Seventy-two thousand a year are needed to insulate the winding slots of a small 230 V motor, 24 in each, from the enamelled copper coils that are drawn into them. Measured from the motor's axis, a slot runs from 39 mm radius, where it is 5.6 mm wide, out to 53.5 mm, where it is 9.4 mm wide; it opens to the bore through a mouth 2.4 mm wide, and the stack of sharp-edged steel laminations is 70 mm long. A closing strip later slides in between the insulation and the coils at the mouth, everything is varnished, and the windings may reach 130 °C before a protector trips.

The coils must not touch the steel anywhere in the slot, yet every tenth of a millimetre of insulation takes room from the copper. A film of polyester 0.25 mm thick does both, and stands the 130 °C. Mains voltage peaks at 230 × √2 = 325 V, or 1.3 kV per millimetre of film, which is little for polyester.

The film is creased into a U that follows the slot's floor and both flanks. It stays open toward the mouth, where the wires come in. Its sides reach in to 39.1 mm radius, so that the closing strip can lap them.

It is 76 mm long and stands out 3 mm at each end of the stack. There the coils bend round, and without this cuff they would rub on the edges of the end laminations.

Steel-rule dies cut such film cheaply in these numbers, and creasing it hot makes it keep its shape.

The part in CadQuery (millimetres):

```python
"""Slot liner."""

from math import cos, radians, sin, tan
import cadquery as cq

STACK = 70
SLOTS = 24
TOOTH = 4.6
SLOT_IN = 39
SLOT_OUT = 53.5
LINER_T = 0.25
LINER_CUFF = 3


def slot_corners(r0, r1, inset=0):
    """Corners of the room between two parallel-sided teeth, from radius r0 to r1, inset from their flanks."""
    half = radians(180 / SLOTS)
    w0, w1 = (r * tan(half) - (TOOTH / 2 + inset) / cos(half) for r in (r0, r1))
    return [(r0, -w0), (r1, -w1), (r1, w1), (r0, w0)]


outer = slot_corners(SLOT_IN + 0.1, SLOT_OUT)
# The sheet's ends are square to the flanks
inner = slot_corners(SLOT_IN + 0.1 + LINER_T * sin(radians(180 / SLOTS)), SLOT_OUT - LINER_T, LINER_T)

liner = (
    cq.Workplane("YZ")
    .polyline(outer + inner[::-1])
    .close()
    .extrude(STACK / 2 + LINER_CUFF, both=True)
)
# Bends, to an inside radius of the sheet's thickness
liner = liner.edges("|X and >>Y[-2]").fillet(LINER_T)
liner = liner.edges("|X and >Y").fillet(2 * LINER_T)

result = liner
```
